The robot backs on to its charger with two flat contacts, and this part holds them on the rear wall and insulates them. Datum: the wall's outer face, midway between the contacts.

- Contacts: brass plates 40 × 20 × 4 mm, corner radius 4, long side level, centres 26 mm each side. Their outer faces must lie 11 mm from the wall.
- Each contact has an M4 screw through its centre in a brass spacer, 6 mm outside, cut to whatever length you need. The cable lug is behind.
- Wall: 1 mm steel, with an opening 84 × 20 mm for the lugs and an M4 nut 57 mm each side.

The supply is 42 V, 5 A. If docking goes wrong the robot can push with 200 N. Nothing but the contacts may touch the dock. Indoors; 200 a year.

The block has to insulate, take a knock without chipping and hold its size, so it is acetal, milled from plate in one set-up from the front. A mould wouldn't pay at 200 a year.

It measures 130 × 30 × 10 mm. Two pockets 3 mm deep hold the contacts, which stand 1 mm proud: 10 - 3 + 4 = 11 mm from the wall. The pockets are 0.2 mm larger all round and have 4 mm corners, which a round cutter leaves anyway. Between them stays a rib of 11.6 mm, ample for 42 V.

Acetal creeps under a tight screw and the joint would then heat up. The pocket floors therefore have 6.2 mm holes for the spacers, cut to the floor's 7 mm, so that contact, spacer and lug are clamped metal to metal.

The two fixing holes are 4.5 mm with 8 mm counterbores, 4 mm deep, which sink an M4 cap head flush. A push of 200 N on one contact presses its seat with only about 0.25 MPa.

The part in FreeCAD (millimetres):

```python
"""Dock block."""

import FreeCAD as App
import Part
from FreeCAD import Vector

DOCK_BLOCK = (130, 30, 10)
DOCK_SCREW_X = 57
CONTACT, CONTACT_X, CONTACT_SUNK, CONTACT_R, CONTACT_PLAY = (40, 20, 4), 26, 3, 4, 0.2
CONTACT_SLEEVE = (4.2, 6, DOCK_BLOCK[2] - CONTACT_SUNK)  # contact, sleeve and terminal are clamped metal to metal
CLEAR = {2: 2.4, 3: 3.4, 4: 4.5, 5: 5.5, 6: 6.6, 8: 9}


def both(value):
    return (value, -value)


def grid(xs, ys):
    return [(x, y) for x in xs for y in ys]


def rounded_box(x, y, z, size, radius, height):
    """Box centred on x, y and standing on z, with rounded upright edges."""
    length, width = size
    box = Part.makeBox(length, width, height, Vector(x - length / 2, y - width / 2, z))
    upright = [e for e in box.Edges if abs(e.tangentAt(e.FirstParameter).z) > 0.9]
    return box.makeFillet(radius, upright)


def drill(shape, z, points, diameter, depth):
    return shape.cut([Part.makeCylinder(diameter / 2, depth, Vector(x, y, z - depth)) for x, y in points])


def window(shape, z, points, size, radius, depth):
    """Rectangular openings."""
    return shape.cut([rounded_box(x, y, z - depth, size, radius, depth) for x, y in points])


top = DOCK_BLOCK[2]
block = rounded_box(0, 0, 0, DOCK_BLOCK[:2], 5, DOCK_BLOCK[2])
block = window(block, top, grid(both(CONTACT_X), [0]), [v + 2 * CONTACT_PLAY for v in CONTACT[:2]], CONTACT_R, CONTACT_SUNK)
block = drill(block, top, grid(both(CONTACT_X), [0]), CONTACT_SLEEVE[1] + 0.2, DOCK_BLOCK[2])
block = drill(block, top, grid(both(DOCK_SCREW_X), [0]), CLEAR[4], DOCK_BLOCK[2])
block = drill(block, top, grid(both(DOCK_SCREW_X), [0]), 8, 4)

result = block.removeSplitter()
Part.show(result)
```
